A solenoid's open steel frame needs closing at the front, so that flux passes from a steel sleeve round the plunger into the frame's two legs.

Requirements, from the plunger's axis and the breaker's seat plane:
- Legs: inner faces 35 mm apart, outer faces 40 mm, from 13 mm below the axis to 17 mm above.
- Each leg has two notches 5.9 mm wide, centred 5.3 mm below and 6.3 mm above the axis, with floors 3.3 mm behind the seat. Leg metal is staked over whatever lies in them, in front of 0.8 mm.
- Sleeve: 17.53 mm rim, 2.5 mm long, pressed in from behind up to a 20 mm shoulder.
- A plastic tray behind, reaching 17 mm below the axis, should be largely covered at its front.
- It must not touch the seat, and may reach 20 mm below the axis.
- Forward push through the sleeve: 100 N.
- Yearly need: 50,000.

Between the notch floors at 3.3 mm and the staked metal at 0.8 mm there is room for exactly 2.5 mm of sheet. Low-carbon steel suits both the flux and the die, so the plate is stamped and zinc plated.

It is 34.9 mm wide, which leaves 0.05 mm a side. Flux can therefore cross along the whole height of the legs as well as through the tabs. Four tabs, 5.6 mm wide, reach out to 40 mm, flush with the frame. They carry the 100 N into the staked notches.

The hole is sized after piercing to 17.5 mm, for 0.03 mm of interference on the sleeve; a pierced edge alone would be too rough and tapered for that fit. The plate runs down to 17.5 mm below the axis and so covers the tray's end, apart from its corners. Its lower corners are cut off at 4.5 mm. Four half-sheared pips, 4.5 mm across and 0.6 mm high on a 21 mm square, stay 0.2 mm short of the seat.

The part in CadQuery (millimetres):

```python
"""Front plate.

The origin is on the plunger's axis, in the plate's back face, 3.3 mm behind the seat. Y points up, Z forward to the seat.
"""

import cadquery as cq

PLAY = 0.1
SHEET = 2.5
FRAME_W = 40
FRAME_TOP = 17
INSIDE_Y = FRAME_W / 2 - SHEET
PLATE_LOW = -17.5
PLATE_CORNER = 4.5
PLATE_HOLE = 17.5
PLATE_W = 2 * INSIDE_Y - PLAY
TAB_W, TAB_R, TAB_Z = 5.6, 0.6, (-5.3, 6.3)
PIP_D, PIP_H, PIP_PITCH = 4.5, 0.6, 21

tabs = (
    cq.Workplane("XY")
    .pushPoints([(0, z) for z in TAB_Z])
    .rect(FRAME_W, TAB_W)
    .extrude(SHEET)
    .edges("|Z")
    .fillet(TAB_R)
)

plate = (
    cq.Workplane("XY")
    .center(0, (FRAME_TOP + PLATE_LOW) / 2)
    .rect(PLATE_W, FRAME_TOP - PLATE_LOW)
    .extrude(SHEET)
    .edges("|Z and <Y")
    .chamfer(PLATE_CORNER)
    .union(tabs)
    .faces(">Z")
    .workplane(origin=(0, 0, 0))
    .hole(PLATE_HOLE)
)

# half-sheared pips
pips = (
    cq.Workplane("XY")
    .rarray(PIP_PITCH, PIP_PITCH, 2, 2)
    .circle(PIP_D / 2)
    .extrude(PIP_H)
)

result = plate.union(pips.translate((0, 0, SHEET))).cut(pips)
```
